This shaft joins impeller and rotor of a heating pump whose motor runs in the pumped water. Distances run backward from the impeller hub's front.

1. Impeller hub: 0 to 15 mm, bore 11.9 mm with a driving flat, held by a 12 mm circlip in front.
2. Bearings: alumina, bore 12 mm, at 27.5 to 41.5 mm and 101.5 to 115.5 mm, with 0.04 mm of play. Only water lubricates them, and the rear one's end is closed.
3. Rotor sleeve: steel, 48.5 to 100 mm, bore 12.00 mm. It goes on from behind at 320 °C, when its bore is 0.04 mm larger.
4. Vent screw: M10, tip at 116.5 mm. A screwdriver through its hole must free a stuck rotor.
5. Torque up to 0.35 N m, forward pull about 80 N, 3,300 rpm.
6. Water at 2 to 110 °C for ten seasons; 100,000 a year.

Water is a poor lubricant and rusts steel. Alumina is hard and can't rust. It is pressed and fired, then diamond ground where it fits or runs.

The journals are 11.96 mm, for 0.04 mm of play. Only the rotor's seat is larger, at 12.02 mm, so the rear journal passes through the sleeve freely. A 2 mm taper leads the seat in. Cold, the sleeve grips by 0.02 mm; at 320 °C it has 0.02 mm of freedom.

A 4 mm hole runs right through and brings water to the rear bearing in its closed end.

At the front a flat 1 mm deep and 12 mm long drives the impeller, and a groove 1.1 mm wide takes the circlip. At the rear a slot 1.5 mm wide and deep takes the screwdriver. How much torque the ceramic bears there is still to be tested. The shaft ends 2 mm short of the vent screw.

The model, in OpenSCAD:

```openscad
// Shaft. z runs backward from its front end, 3 mm before the impeller hub's front.
// Places named _Y count from the axis of the pump's pipe, 8.5 mm before that end.

$fn = 96;
eps = 0.01;

SHRINK = 0.02;  // of the rotor on its ceramic shaft; at 320 C the honed bore opens by 0.04
IMPELLER_Y = 14.5;
HUB_FRONT = 3;
SHAFT_D = 12;
SHAFT_BORE = 4;
SHAFT_Y = 8.5;
SHAFT_L = 117.5;
SHAFT_PLAY = 0.04;
SHAFT_LEAD = 2;
FLAT_X = 5;
FLAT_L = 12;
SHAFT_SLOT = 1.5;
CLIP_GROOVE = 11.5;
CLIP_SLOT = 1.1;
CLIP_Z = IMPELLER_Y - HUB_FRONT - SHAFT_Y;
BEARING_L = 14;
FRONT_BEARING_Y = 39;
THRUST_Y = FRONT_BEARING_Y + BEARING_L;
THRUST_T = 4;
CARRIER_T = 3;
SLEEVE_Y = THRUST_Y + THRUST_T + CARRIER_T;
SLEEVE_L = 51.5;
SHAFT_SEAT = [
    [(SHAFT_D + SHRINK) / 2, 0],
    [(SHAFT_D + SHRINK) / 2, SLEEVE_L - SHAFT_LEAD],
    [(SHAFT_D - SHAFT_PLAY) / 2, SLEEVE_L]
];

module ring(outer, inner, length) {
    linear_extrude(length)
        difference() {
            circle(d = outer);
            circle(d = inner);
        }
}

// The bored round with the raised seat of the rotor.
module tube() {
    r = (SHAFT_D - SHAFT_PLAY) / 2;
    seat_z = SLEEVE_Y - SHAFT_Y;
    rotate_extrude()
        polygon(concat(
            [[SHAFT_BORE / 2, 0], [r, 0], [r, seat_z]],
            [for (p = SHAFT_SEAT) p + [0, seat_z]],
            [[r, SHAFT_L], [SHAFT_BORE / 2, SHAFT_L]]
        ));
}

module shaft() {
    difference() {
        tube();

        // driving flat on the first length
        translate([FLAT_X - SHAFT_PLAY / 2, -SHAFT_D, -eps])
            cube([SHAFT_D, 2 * SHAFT_D, FLAT_L + eps]);

        // a screwdriver frees a stuck rotor here
        translate([-SHAFT_D, -SHAFT_SLOT / 2, SHAFT_L - SHAFT_SLOT])
            cube([2 * SHAFT_D, SHAFT_SLOT, SHAFT_SLOT + eps]);

        // clip groove
        translate([0, 0, CLIP_Z - CLIP_SLOT])
            ring(SHAFT_D + 1, CLIP_GROOVE, CLIP_SLOT);
    }
}

shaft();
```
